- Carries the optics, sample well, lamp and mains parts of a benchtop spectrophotometer and closes it below and behind.
- Positions in mm from middle (x), cover front (y), bench (z).
- Fixing points: optics box (-105,53) (-62,152) (5.7,53) (5.7,152); well (39,48) (143,48) (39,158) (143,158); lamp (-8,185) (-8,199); its mirror (-65,225) (-49,228); its hood (-90,230) (18,230); 12 V supply (-77.5,295) (-22.5,295); circuit board (45,288) (125,288) (45,339) (125,339); mains earth (-135,268).
- Fixings: 3.5 mm screws from below into optics box, well and cover bosses; M3 screws from below into the 12 V supply; pressed-in M3 nuts for lamp, mirror and hood; pressed-in M3 standoffs for the circuit board; pressed-in M4 stud for the earth; M4 screws at the cover's sides.
- Cables tied down at (-50,261) (14,292) (18,259) (180,205) (140,255).
- Well drains, 11, 8 and 2.4 across, at (135,197), (79,103) and (88.5,103); the well slides 3 left.
- Cover: rim z 15; side pads 413 apart, leaning in 1 degree, screwed at y 36 and 306, z 27; bosses (-150,9) (0,9) (150,9); front recess 38x12 at x 79; rear opening 370 wide, to z 110.
- Rear: C14 inlet 27.5x47.5 at x -150, z 55; serial port 33x15 at x 85, z 33.
- 5 kg, plus a hand leaning above the well; 14 W heat.
- 3,000 a year.

Optics and well must keep their places while someone leans on the top, and the same part has to take the mains earth. I use 1.5 mm steel, punched, folded and powder coated, with the earth point and the threads left bare.

The sides fold up 23 mm, which stiffens the floor. They lean 1 degree to follow the cover's pads, with 0.3 mm to spare at each side on bare steel, which makes the base 412.4 mm wide across the bottom. The coat, 0.06 to 0.1 mm thick, leaves at least 0.2 mm of that for the folds' tolerance. Of a 0.1 mm gap it would take most or all, and the base could bind in the cover. The side screws draw the cover in. The rear panel is 396 mm wide and reaches z 113, so it laps the cover's opening by 13 mm at each side and 3 mm above.

Feet and side screws need M4 threads. Collars drawn 1.3 mm out of the sheet give 2.8 mm, or four turns; the plain sheet gives two. Of six feet, two stand beside the well and take a leaning hand to the bench.

The drain holes are 18 mm, which leaves room for the well's 3 mm slide. Air enters through ten floor slots, four of them by the lamp, and leaves through sixteen in the rear panel.

The model, in build123d:

```python
"""Base."""

from math import cos, radians, sin, tan
from build123d import *

def polar(r, angle, about=(0, 0)):
    return about[0] + r * cos(radians(angle)), about[1] + r * sin(radians(angle))


def rise(run, angle):
    return run * tan(radians(angle))


def at(point, z, turn=0):
    return Location((*point, z), (0, 0, turn))


def facing(point, way, x=None):
    return Plane(origin=point, x_dir=x, z_dir=way).location


def spots(place, points):
    """Where the points of a placed piece lie in plan."""
    return [tuple((place * Pos(point)).position)[:2] for point in points]


FLIP = Rot(180, 0, 0)
DRAFT = 1
SHEET = 1.5
BOARD_T = 1.6
WIDTH = 420
RIM = 15
WALL = 3
ROD_X = 79
NOTCH_W = 32
NOTCH_Y = 9
SIDE_SCREW_Y, SIDE_SCREW_Z = (36, 306), 27
SIDE_SEATS = [facing((side * (WIDTH / 2 - rise(SIDE_SCREW_Z - RIM, DRAFT)), y, SIDE_SCREW_Z), (side, 0, rise(1, DRAFT))) for side in (-1, 1) for y in SIDE_SCREW_Y]
FRONT_SCREWS = [(x, 9) for x in (-150, 0, 150)]
SIDE_PAD = 0.5
LID_X = 91
BEAM_Y = 103
PATH = 80
FOLD = 24
REACH = 100
EXIT_SLIT = (0, BEAM_Y)
FOCUSER = polar(REACH, 180, EXIT_SLIT)
GRATING = polar(PATH, FOLD, FOCUSER)
COLLIMATOR = polar(PATH, 270 - FOLD, GRATING)
ENTRY_SLIT = polar(REACH, 90, COLLIMATOR)
CONDENSER = polar(75, 90, ENTRY_SLIT)
LAMP = polar(50, 270 + FOLD, CONDENSER)
MOUNT_SCREWS = [(11, -8), (11, 8)]
BOX_LEGS = [(-105, 53), (-62, 152), (5.7, 53), (5.7, 152)]
FLOOR = RIM + SHEET
WELL_SCREWS = [(LID_X + x, BEAM_Y + y) for x in (-52, 52) for y in (-55, 55)]
DOWNPIPE = (135, 197)
DRAIN = (ROD_X, BEAM_Y)
BASE_X, BASE_FRONT, BASE_REAR = WIDTH / 2 - WALL - SIDE_PAD - 0.3, 4, 349  # 0.3 a side for the coat and the folds' tolerance
FLANGE_Y, FLANGE_Z, BACK_W, BACK_Z = (12, 340), 38, 396, 113
FEET = [(x, y) for x in (-180, 180) for y in (35, 322)] + [(15, 35), (36, 184)]  # the last two take what leans on the well straight to the bench
INLET_X, INLET_Z, INLET_W, INLET_H, PORT_W, PORT_H = -150, 55, 27.5, 47.5, 33, 15
MAINS_UNIT, EARTH = at((-50, 295), FLOOR, 180), (-135, 268)
MAINS_SCREWS = [(-27.5, 0), (27.5, 0)]
SUPPLY = at((85, 315), RIM + 10)
SUPPLY_SCREWS = [(x, y) for x in (-40, 40) for y in (-27, 24)]
PORT_Z = SUPPLY.position.Z + BOARD_T + 6.3
TIES, BRIDGE = [(-50, 261, 0), (14, 292, 90), (18, 259, 0), (180, 205, 90), (140, 255, 0)], (22, 5, 3.5)
FLOOR_VENTS = [(-62, 182 + 8 * i) for i in range(4)] + [(-50 + 34 * k, 328 + 8 * i) for k in (-1, 0, 1) for i in range(2)]
BACK_VENTS, VENT_L, VENT_W = [(-100 + 9 * i, 82) for i in range(16)], 28, 4
LAMP_POST_X = 18
LAMP_FOOT_SCREWS = [(LAMP_POST_X + 13, y) for y in (-7, 7)]
CONDENSER_SEAT = at(CONDENSER, FLOOR, 270 + FOLD / 2)
HOOD = at((-36, 210), FLOOR)
HOOD_SCREWS = [(-54, 20), (54, 20)]
BASE_NUTS = spots(at(LAMP, 0), LAMP_FOOT_SCREWS) + spots(CONDENSER_SEAT, MOUNT_SCREWS) + spots(HOOD, HOOD_SCREWS)
BASE_HOLES = {4: [*BOX_LEGS, EARTH], 4.6: WELL_SCREWS + FRONT_SCREWS, 3.4: spots(MAINS_UNIT, MAINS_SCREWS), 4.2: spots(SUPPLY, SUPPLY_SCREWS) + BASE_NUTS,
              18: [(DOWNPIPE[0] + 1.5, DOWNPIPE[1]), (DRAIN[0] + 3.5, DRAIN[1])]}
COLLAR_H, CORNER, BASE_NOTCH = 1.3, 4, (NOTCH_W + 2 * WALL + 2, NOTCH_Y + WALL + 1)


def strip(plane, points, t, width, r=None):
    """Sheet bent along the points, which lie on its right-hand face; r is the inside radius."""
    with BuildPart() as part:
        with BuildSketch(plane):
            with BuildLine():
                left = [(b[0] - a[0]) * (c[1] - b[1]) > (b[1] - a[1]) * (c[0] - b[0]) for a, b, c in zip(points, points[1:], points[2:])]
                FilletPolyline(*points, radius=[(r or t) + t * turn for turn in left])
                offset(amount=t, side=Side.LEFT)
            make_face()
        extrude(amount=width / 2, both=True)
    return part.part


def bridge(z):
    length, width, h = BRIDGE
    with BuildPart() as part:
        with BuildSketch(Plane.XZ):
            with Locations((0, z)):
                Trapezoid(length, h, 45, align=(Align.CENTER, Align.MIN))
        extrude(amount=width / 2, both=True)
    return part.part


brim = BASE_X - rise(FLANGE_Z - RIM, DRAFT)
with BuildPart() as base:
    with Locations((0, BASE_FRONT, RIM)):
        Box(2 * (BASE_X - CORNER), BASE_REAR - CORNER - BASE_FRONT, SHEET, align=(Align.CENTER, Align.MIN, Align.MIN))
    add(strip(Plane.XZ.offset(-sum(FLANGE_Y) / 2), [(-brim, FLANGE_Z), (-BASE_X, RIM), (BASE_X, RIM), (brim, FLANGE_Z)], SHEET, FLANGE_Y[1] - FLANGE_Y[0]))
    add(strip(Plane.YZ, [(FLANGE_Y[1], RIM), (BASE_REAR, RIM), (BASE_REAR, BACK_Z)], SHEET, BACK_W))
    with BuildSketch(Plane.XY.offset(RIM)):
        for d, points in BASE_HOLES.items():
            with Locations(*points):
                Circle(d / 2)
        with Locations(*FLOOR_VENTS):
            SlotOverall(VENT_L, VENT_W)
        with Locations((ROD_X, 0)):
            Rectangle(BASE_NOTCH[0], 2 * BASE_NOTCH[1])
    extrude(amount=SHEET, mode=Mode.SUBTRACT)
    with BuildSketch(Plane.XZ.offset(-BASE_REAR)):
        with Locations((INLET_X, INLET_Z)):
            Rectangle(INLET_W, INLET_H)  # IEC C14 inlet with fuse and switch
        with Locations((SUPPLY.position.X, PORT_Z)):
            Rectangle(PORT_W, PORT_H)  # nine-pin D-sub
        with Locations(*BACK_VENTS):
            SlotOverall(VENT_L, VENT_W, rotation=90)
    extrude(amount=SHEET, mode=Mode.SUBTRACT)
    with Locations(*[at(foot, FLOOR) for foot in FEET], *[seat * Pos(Z=BASE_X - SHEET - WIDTH / 2) * FLIP for seat in SIDE_SEATS]):  # tapped collars
        Cylinder((4 + SHEET) / 2, 2 * COLLAR_H)
        Cylinder(2, 4 * SHEET, mode=Mode.SUBTRACT)
    with Locations(*[at(tie[:2], RIM, tie[2]) for tie in TIES]):  # bridges for cable ties
        for z, mode in ((SHEET, Mode.ADD), (0, Mode.SUBTRACT)):
            add(bridge(z), mode=mode)

result = base.part
```
